A small servo motor sits in the roof of a robot's elbow and drives a hollow shaft below it by belt. This plate holds the motor and lets the belt be tightened. Take the motor's shaft as datum, x toward the hollow shaft 37.6 mm away, y across.

- Motor: 40 mm square, pilot 30, two M4 screws from its own side on a 46 circle, at 45° and 225°, reaching 5 mm past its flange.
- Elbow: two bosses with M4 threads at (−11.9, ±29), on the side the shaft points to, their faces 6 mm in front of the motor's.
- The roof's inside is at x = −24.9 and the side walls at y = ±43.5. A sunk M3 jack screw comes through the roof at y = 0, 3 mm from the motor's face.
- The hollow shaft turns fast. It ends 10 mm in front of the motor's face, and so does the hub of its pulley, 34 mm across.
- The drive comes in from the elbow's open rear. On its way, a boss on one side reaches in to 29 mm from the middle and up to x = −3.4, and two screw posts, 10 mm across, stand at (−22.4, ±42).

The belt pulls with about 100 N; 4 mm of adjustment is wanted. 200 a year, used indoors.

Space decides the shape. A 42 mm square covers the motor's face and ends 3.9 mm below the roof, which leaves room for 2 mm of upward travel. On the other side it slightly overlaps the hub of the shaft's pulley, but stays 4 mm behind it throughout its travel.

Two ears reach out to y = ±35 for the bosses. They are about 15 mm wide and only as long as the slots need, so the drive can be passed in through the elbow. The slots run along x, 4.5 mm wide with 4 mm of travel.

No hand can pull the motor in there, so the jack screw does it from outside. Its M3 thread is in the plate's upper edge, at mid-thickness, and runs 6 mm through to the pilot bore. At 6 mm thick, the plate has 1.5 mm of metal on each side of that thread, and holds the motor's screws without letting them through. It is laser-cut from 6061-T6, then bored and tapped.

The part in CadQuery (millimetres):

```python
"""J4 motor plate."""

import math
import cadquery as cq


def polar(radius, angle):
    return radius * math.cos(math.radians(angle)), radius * math.sin(math.radians(angle))


LEAD = 0.5
PILOT_PLAY = 0.03
PILOT = 30
MOTOR_PCD, MOTOR_M = 46, 4
J4_CENTRES = 37.6
PLATE, SLOT_TRAVEL = 6, 4  # motor plates
SLOT_WIDTH = 4.5
J4_PLATE_HALF = 21
TENSION_M = 3

J4_PLATE_SIDE = [(-J4_PLATE_HALF, -J4_PLATE_HALF), (-19.5, -35), (-4.5, -35), (-4.5, -J4_PLATE_HALF), (J4_PLATE_HALF, -J4_PLATE_HALF)]
OUTLINE = [*J4_PLATE_SIDE, *[(x, -y) for x, y in J4_PLATE_SIDE[::-1]]]
SLOTS = [(J4_CENTRES - 49.5, y) for y in (-29, 29)]

plate = cq.Workplane("XY").polyline(OUTLINE).close().extrude(PLATE).edges("|Z").fillet(3)

# The motor's seat, with a lead-in at its mouth
plate = (
    plate.faces(">Z").workplane(origin=(0, 0, 0))
    .hole(PILOT + PILOT_PLAY)
    .faces("<Z").edges(cq.selectors.RadiusNthSelector(-1)).chamfer(LEAD)
)

# It slides in its slots to tension the belt
plate = (
    plate.faces(">Z").workplane(origin=(0, 0, 0))
    .pushPoints(SLOTS)
    .slot2D(SLOT_TRAVEL + SLOT_WIDTH, SLOT_WIDTH)
    .cutThruAll()
)

# Tapped holes for the motor's screws
plate = (
    plate.faces(">Z").workplane(origin=(0, 0, 0))
    .pushPoints([polar(MOTOR_PCD / 2, angle) for angle in (45, 225)])
    .hole(MOTOR_M)
)

# Tapped hole for the tension bolt, from the edge into the motor's seat
tension_thread = (
    cq.Workplane("YZ", origin=(-J4_PLATE_HALF, 0, PLATE / 2))
    .circle(TENSION_M / 2)
    .extrude(J4_PLATE_HALF)
)

result = plate.cut(tension_thread)
```
